Compressed air on a machine has to rise from a branch tee to the elbow of a filter regulator.

- Both fittings are cutting-ring types for 14 mm tube, and their sockets face each other on parallel axes.
- From the bottom of the tee's socket to the bottom of the elbow's is 179 mm along the wall.
- The elbow's axis lies 40 mm off the machine's wall, the tee's 48 mm.
- Each socket takes in 18 mm of tube, and its nut needs straight tube beyond that.
- 6 bar, dry or slightly oily air; coolant splashes and the odd knock outside.
- The line must come apart for service. Two screws behind its pressure gauge hold the regulator to the wall, with room to slide it up; its outgoing tube also enters from below.
- 12 off each year.

The two sockets are 8 mm out of line, so a straight tube would not enter either of them squarely. I use 14 × 1.5 mm precision steel tube with two gentle bends of about 11 degrees and 30 mm radius, one each way, which shift the axis by 8 mm over 40 mm of length.

The bends sit near the lower end. That leaves 44 mm of straight tube at the tee and 89 mm at the elbow: 18 mm for the socket, the rest for the nut to slide on and back.

As the tube is 18 mm deep in both sockets, it can't come out while both fittings stay put. With the air shut off and vented, unscrew the gauge, which covers the regulator's screws, undo the riser's two nuts and the outgoing tube's nut at the regulator, take out the regulator's two screws, slide it up off both tubes and take it away. The riser then lifts out of the tee.

Pressure hardly matters, as 6 bar in an 11 mm bore stresses the wall by 0.6 × 11 / (2 × 1.5) = 2.2 MPa. The thickness is there for the cutting rings, which have to bite without crushing the tube, and for knocks. The tube is painted against coolant, except at its ends, where the rings need bare steel.

CAD program (build123d, mm):

```python
"""Riser tube, drawn in its place on the machine: z is up from the floor, and the wall leans 21.5 degrees from upright."""

from build123d import *

TOP_HALF = 300
EAVE_Z = 902
LEAN = 21.5
TUBE_D, TUBE_WALL, TUBE_BEND = 14, 1.5, 30
REGULATOR_AT, LUBRICATOR_AT = (-102, -133, 40), (-106, -352, 48)
RISER_X = -40
SOCKET_FLOOR = 20
CUT = Mode.SUBTRACT


def point(frame, *at):
    return tuple((frame * Pos(*at)).position)


WALL = Location((0, -TOP_HALF, EAVE_Z), (90 - LEAN, 0, 0))


def tube(corners):
    with BuildLine() as path:
        FilletPolyline(*corners, radius=TUBE_BEND)
    with BuildSketch(Plane(corners[0], z_dir=Vector(corners[1]) - Vector(corners[0]))) as section:
        Circle(TUBE_D / 2)
        Circle(TUBE_D / 2 - TUBE_WALL, mode=CUT)
    sweep(section.sketch, path.wire())


REG_S, REG_H = REGULATOR_AT[1:]
LUB_S, LUB_H = LUBRICATOR_AT[1:]
RISER_PATH = [point(WALL, RISER_X, s, h) for s, h in ((LUB_S + SOCKET_FLOOR, LUB_H), (-285, LUB_H), (-245, REG_H), (REG_S - SOCKET_FLOOR, REG_H))]

with BuildPart() as piece:
    tube(RISER_PATH)

result = piece.part
```
